This conductor carries up to 100 A between twelve breaker terminals at 18 mm pitch, losing at most 4 W from end to end; each terminal takes a flat pin 4 mm wide, 1.5 mm thick and 11.5 mm deep. Heights are from the pin tips: above 11.5 mm the part slides lengthwise into a 211.5 mm insulating sleeve, whose 2.4 mm slot narrows to 1.6 mm at a rear guide (16.1 to 17.1 mm) and a rear ledge (20.6 to 21.6 mm), and whose roof bears down at 27.3 mm. A 50 N pull on the sleeve must lift the part by that ledge, even when sawn between any two pins; pegs fill the slot below 15.8 mm for 4.45 mm from each sleeve end, live metal stops 3 mm inside those ends, and 300,000 are needed a year.

The terminals set the thickness, so I cut pins and spine from one 1.5 mm strip of hard ETP copper and avoid any joint. Two pins lose about 1.1 W at 100 A, which leaves 2.9 W for the spine and asks for some 14 mm². A height of 11 mm gives 16.5 mm², and puts the lower edge at 16.3 mm, clear of the pegs.

The ledge needs something to catch. The pins are as thick as the spine, so the sleeve can't hook under its edge. I half-shear a pip 3 mm across and 0.7 mm high over each pin; its underside sits 0.2 mm above the ledge. No copper is removed, and any sawn length keeps its pips. Copper and pip together are 2.2 mm thick and pass the 2.4 mm slot.

The spine is 205.5 mm long, 3 mm short of the sleeve at each end. Stamping the outline in one blow holds the pitch. Corners are R 0.75 for the punch, and the tips taper to find the terminals.

The part in CadQuery (millimetres):

```python
"""Comb. Origin: midway along the line of the pin tips. The pips look to +y."""

import cadquery as cq

PINS = 12
PITCH = 18
PIN_W = 4
PIN_FREE = 11.5
TIP_W = 2
TIP_H = 1.2
TIP_R = 2.5  # blends the tip into the pin's sides
CORNER_R = 0.75  # tips, pin roots and spine corners
COPPER_T = 1.5  # hard-rolled strip
SPINE_H = 11  # 16.5 mm2 for 100 A
SET_BACK = 3  # creepage from the copper to the profile's ends
PIP_D = 3  # a half-sheared pip over each pin catches on the profile's ledge
PIP_H = 0.7
PIP_DROP = 4  # from the spine's top edge
PROFILE_L = 211.5  # the profile is the insulating sleeve
PROFILE_H = 17
WALL = 1
BEAD_H = 0.2  # a bead under the roof bears on the spine, clear of the slot's corners
SLOT_H = PROFILE_H - WALL
SPINE_TOP = SLOT_H - BEAD_H
COMB_L = PROFILE_L - 2 * SET_BACK
COMB_H = PIN_FREE + SPINE_TOP

side, tip = PIN_W / 2, TIP_W / 2
pin = (
    cq.Workplane("XZ", origin=(0, COPPER_T / 2, 0))
    .polyline([(-tip, 0), (tip, 0), (side, TIP_H), (side, COMB_H), (-side, COMB_H), (-side, TIP_H)])
    .close()
    .extrude(COPPER_T)
    .edges("|Y").edges(">>Z[1]").fillet(TIP_R)
    .edges("|Y").edges("<Z").fillet(CORNER_R)
)
pins = cq.Workplane("XY").rarray(PITCH, 1, PINS, 1).eachpoint(lambda loc: pin.val().moved(loc))

comb = (
    cq.Workplane("XY", origin=(0, 0, COMB_H - SPINE_H / 2))
    .box(COMB_L, COPPER_T, SPINE_H)
    .union(pins)
    .edges("|Y").edges(">>Z[-1] or >>Z[-2]").fillet(CORNER_R)
)

# Each pip leaves a pit in the front
front = cq.Workplane("XZ", origin=(0, -COPPER_T / 2, COMB_H - PIP_DROP))
pips = front.rarray(PITCH, 1, PINS, 1).circle(PIP_D / 2).extrude(-COPPER_T - PIP_H)
pits = front.rarray(PITCH, 1, PINS, 1).circle(PIP_D / 2).extrude(-PIP_H)

result = comb.union(pips).cut(pits)
```
